This part ties a voice coil to the arm block of a disk drive's head actuator. Datum: pivot axis, arms toward +x, z 0 at the coil's lower face; mm.

- Coil: 2.4 thick, a fan about -x from radius 10 to 29, sides at 30 degrees each way, corners 3.5. It heats with 2 W.
- Arm block: radius 7.5. A dovetail groove along z widens from 2.8 to 4.4 at x -6.1; a slot at z 0 to 2.4 crosses it, equally deep.
- Magnets beyond radius 12 leave 0.5 above and below the coil. Their yokes, 2 above and below the coil, reach in to radius 9.3.
- Crash stops meet the holder 1.4 outside the coil's straight sides, 24.5 from the pivot, with about 4 N.
- A steel pin, 1.5 x 2.4, sits at (-30.5, -1).
- Parked, a latch's nose rests against the holder at (-32, 0). The latch's hook needs a catch with its tip at (-29, -13.7).

Sealed, dry helium; 2,000,000 a year.

Coil, pin and arm block must become one stiff body with no screws and no loose particles, so the holder is moulded round all three. PPS with 40% glass is stiff, stands the coil's heat and gives off little gas.

The frame is as thick as the coil, 2.4 mm, which keeps the full 0.5 mm to each magnet. It is 1.4 mm wide along the sides, where the stops need its face, and the same round the outer arc.

The root carries all the torque, so it grows where there are neither magnets nor yokes: 6.4 mm high, out to radius 8.8, which stays 0.5 mm inside the yokes' edge. Plastic fills the dovetail, which holds it against pulling off, and the cross slot, which holds it along the pivot.

A lobe behind the pin reaches x -32 to hold the latch's nose. A pointed tang at the corner gives the hook its catch. Both are part of the same flat outline, so they add no cores to the mould.

CAD program (CadQuery, mm):

```python
"""Coil holder. A frame round the coil, with the latch's lobe and tang; its tall root fills the arm block's dovetail and cross slot."""

from math import radians, sin, tan
import cadquery as cq

BODY_R = 7.5
KEY_X, ROOT_R, ROOT_X, ROOT_H = -6.1, 8.8, -5, 2
DOVETAIL = [(-8, -1, 0), (KEY_X, -2.2, 0.4), (KEY_X, 2.2, 0.4), (-8, 1, 0)]
COIL_T = 2.4
COIL_ANGLE = 30
FRAME_W = 1.4
BIAS_AT, BIAS_D = (-30.5, -1), 1.5
LOBE = [(-29.6, 1.1, 0), (-32, 0.3, 0.3), (-31.9, -2.5, 1), (-29.3, -3.9, 0)]
TANG = [(-28.1, -8.6, 0), (-29.7, -12, 1), (-29, -13.7, 0.2), (-27, -11.7, 0)]
ROOT_TOP = COIL_T + ROOT_H


def prism(corners, z0, z1):
    """Extrudes an outline from z0 to z1; each corner is (x, y, radius)."""
    solid = cq.Workplane("XY", origin=(0, 0, z0)).polyline([c[:2] for c in corners]).close().extrude(z1 - z0)
    for x, y, r in corners:
        if r:
            solid = solid.edges(cq.selectors.NearestToPointSelector((x, y, (z0 + z1) / 2))).fillet(r)
    return solid


def sector(r0, r1, angle, wider, corner):
    """A fan shape about -x, with its straight sides set out by wider."""
    apex = wider / sin(radians(angle))
    half = 50 * tan(radians(angle))
    fan = cq.Workplane("XY").polyline([(apex, 0), (apex - 50, half), (apex - 50, -half)]).close().extrude(COIL_T)
    ring = cq.Workplane("XY").circle(r1).circle(r0).extrude(COIL_T)
    return fan.intersect(ring).edges("|Z").filter(lambda e: e.Center().x < -BODY_R).fillet(corner)


def arm_blank():
    """A slot across the dovetail keys the coil holder along the pivot."""
    slot = cq.Workplane("XY").box(10, 20, COIL_T, centered=(False, True, False)).translate((KEY_X - 10, 0, 0))
    return (
        cq.Workplane("XY", origin=(0, 0, -ROOT_H))
        .circle(BODY_R)
        .extrude(ROOT_TOP + ROOT_H)
        .cut(prism(DOVETAIL, -ROOT_H, ROOT_TOP))
        .cut(slot)
    )


frame = (
    sector(6, 29 + FRAME_W, COIL_ANGLE, FRAME_W, 3.5 + FRAME_W)
    .union(prism(LOBE, 0, COIL_T))
    .union(prism(TANG, 0, COIL_T))
    .cut(sector(10, 29, COIL_ANGLE, 0, 3.5))
)

# The root narrows by 1 degree toward both ends
draft = tan(radians(1))
root = (
    cq.Workplane("XZ")
    .polyline([
        (0, -ROOT_H),
        (ROOT_R - ROOT_H * draft, -ROOT_H),
        (ROOT_R, 0),
        (ROOT_R - ROOT_TOP * draft, ROOT_TOP),
        (0, ROOT_TOP),
    ])
    .close()
    .revolve(360, (0, 0, 0), (0, 1, 0))
)
root_side = (
    cq.Workplane("XZ")
    .polyline([(-10, -ROOT_H), (ROOT_X - 0.1, -ROOT_H), (ROOT_X, 0), (ROOT_X - 0.1, ROOT_TOP), (-10, ROOT_TOP)])
    .close()
    .extrude(10, both=True)
)

bias_hole = cq.Workplane("XY").center(*BIAS_AT).circle(BIAS_D / 2).extrude(COIL_T)

result = frame.union(root.intersect(root_side)).cut(arm_blank()).cut(bias_hole)
```
